Wires pass through the middle of a robot joint, inside a motor axle that spins at 2,000 rpm. A guide fixed to the slow output must shield them and carry the output's magnetic encoder ring.

Positions are measured along the axis from a stop lip in the output flange:
- 0 to 9 mm: flange bore, 9.96 mm, a press seat. The lip's opening is 8 mm.
- 16 to 19 mm: lip seal for a 10 mm shaft, turning with the axle.
- 115.7 to 119.7 mm: ball bearing of 10 mm bore, in the axle's tail.
- 131.9 to 136.4 mm: encoder ring of 10 mm bore, locked by an M2 set screw after being slid to its gap.
- Elsewhere the axle's bore is at least 13 mm.

The wire bundle is 3.5 mm thick when gathered and must lie loose, twisting one turn either way. The encoder ring should run true to about 0.01 mm. Make 8,000 a year.

Press seat, seal, bearing and encoder all want a 10 mm diameter, so the tube has one diameter from end to end. Seamless tube can then be ground over its full length in one pass, with every seat on the same axis.

The ground size is 9.994 mm. It slides through the bearing and the encoder ring, yet has 0.034 mm of interference in the flange. The seal's lip runs at about 1 m/s on the same ground surface.

A 1 mm wall leaves an 8 mm bore, more than twice the bundle's thickness, so the wires can twist freely. Both mouths are rounded by 0.4 mm inside to spare the insulation, and chamfered by 0.4 mm outside to enter the seats.

The length is 136.4 mm, from the stop to the far face of the encoder ring. Stainless 304 does not rust on the ground seats and hardly disturbs the magnetic ring. But at about 200 HV it is too soft for the seal: a turning lip wants at least 45 HRC, about 450 HV, and would wear a groove in the bare tube and let grease through. So the tube is hard-chromed, which gives it about 900 HV: it is ground to 9.954 mm, plated 0.03 mm thick, and ground again to 9.994 mm, which leaves 0.02 mm of chrome.

CAD program (FreeCAD, mm):

```python
"""Large cable tube. Its end at the flange's stop lies at z = -1, so a position in the brief is z + 1."""

import FreeCAD as App
import Part
from FreeCAD import Vector

LOWER_POST = 16


class Large:
    web = -2
    board_z = 107


TUBE_R, TUBE_WALL, TUBE_FIT, TUBE_STOP = 5, 1, 0.003, 1  # the cable tube is hard-chromed and ground to h5, and stops on a lip in the flange
BOARD = 1.6
ENCODER_BOARD = 2
CARRIER = 3
CODE_RING = 4.5
SENSOR = 0.9
SENSOR_GAP = 0.4
OUTPUT_RING_Z = LOWER_POST + CARRIER + ENCODER_BOARD + SENSOR + SENSOR_GAP


def circles(shape, radius):
    """The circular edges of a radius."""
    return [e for e in shape.Edges if isinstance(e.Curve, Part.Circle) and abs(e.Curve.Radius - radius) < 1e-6]


def deck_z(j):
    """The top of the drive board."""
    return j.board_z + BOARD


def cable_tube(j):
    """Pressed into the flange, it runs in the axle's inner seal and bearing and carries the output's code ring; its mouths are rounded for the wires."""
    bore, journal, low, high = TUBE_R - TUBE_WALL, TUBE_R - TUBE_FIT, j.web + TUBE_STOP, deck_z(j) + OUTPUT_RING_Z + CODE_RING
    tube = Part.makeCylinder(journal, high - low, Vector(0, 0, low))
    tube = tube.cut(Part.makeCylinder(bore, high - low + 2, Vector(0, 0, low - 1)))
    tube = tube.makeChamfer(0.4, circles(tube, journal))
    return tube.makeFillet(0.4, circles(tube, bore))


j = Large
result = cable_tube(j)
Part.show(result)
```
